On the back of a freezer, a temperature probe's lead comes out of a sleeve and plugs into a connector. Design the cover that protects both. It must come off with a screwdriver when the probe is changed.

Seen from behind, with the cover's centre as datum, the sleeve is Ø20 and lies 21 mm right and 8 mm down. The connector lies 21 mm right and 26 mm up, has a flange of 16 × 12 mm, and stands 16 mm off the panel; the lead loops back from its tip. The panel is flat, with 3.2 mm pilot holes 52 mm to the left and right on the centre line. Spare lead is coiled inside. Some customers later add a recorder, whose lead should leave downwards, close to the panel.

Keep it within 35 mm of the panel. There is no load beyond knocks. Yearly need: 3,000.

ABS stands knocks and moulds well, and 3,000 a year can carry a simple two-part tool. The cover is a hood with 2 mm walls on a flange of 116 × 114 mm.

Inside, it is 86 × 92 mm at the panel and 29.5 mm deep. That leaves 13.5 mm beyond the connector's tip for the lead to turn, and room beside it for the coil. The outside height is 31.5 mm. The sides lean 3° to leave the mould, and inner and outer corner radii are matched to keep the walls even.

Two 4.8 mm holes in the flange meet the pilots, clear of the hood's sides.

At the lower edge a pocket, 28 mm wide and 6 mm high, is ready for the recorder's lead. It is moulded shut. Its end wall and the flange before it have to be cut out where a recorder is fitted.

The part in CadQuery (millimetres):

```python
"""Sensor box."""

import cadquery as cq

CLEAR = 4.8


def hood_room(length, width, rise, r):
    return (
        cq.Workplane("XY")
        .sketch()
        .rect(length, width)
        .vertices()
        .fillet(r)
        .finalize()
        .extrude(rise, taper=3)
        .faces(">Z")
        .edges()
        .fillet(r - 3)
    )


BOX_HOOD, BOX_FLANGE = (86, 92, 29.5, 8), (116, 114, 8)  # the room under the rear box: length, width, rise, corner
BOX_OUTLET, OUTLET_HOOD = (0, -47, 0), (28, 12, 6, 3.5)

# the hood, and the outlet for a recorder's lead
hood, outlet = (
    hood_room(length + 4, width + 4, rise + 2, r + 2)
    for length, width, rise, r in (BOX_HOOD, OUTLET_HOOD)
)
flange = (
    cq.Workplane("XY")
    .box(BOX_FLANGE[0], BOX_FLANGE[1], 2, centered=(True, True, False))
    .edges("|Z")
    .fillet(BOX_FLANGE[2])
)

box = hood.union(outlet.translate(BOX_OUTLET)).union(flange)

# the foot of the hood and outlet, on top of the flange
box = box.edges(
    cq.selectors.BoxSelector((-50, -56, 1.9), (50, 56, 2.1), boundingbox=True)
).fillet(1)

box = box.cut(hood_room(*BOX_HOOD)).cut(hood_room(*OUTLET_HOOD).translate(BOX_OUTLET))
box = box.cut(
    cq.Workplane("XY").pushPoints([(-52, 0), (52, 0)]).circle(CLEAR / 2).extrude(6)
)

result = box
```
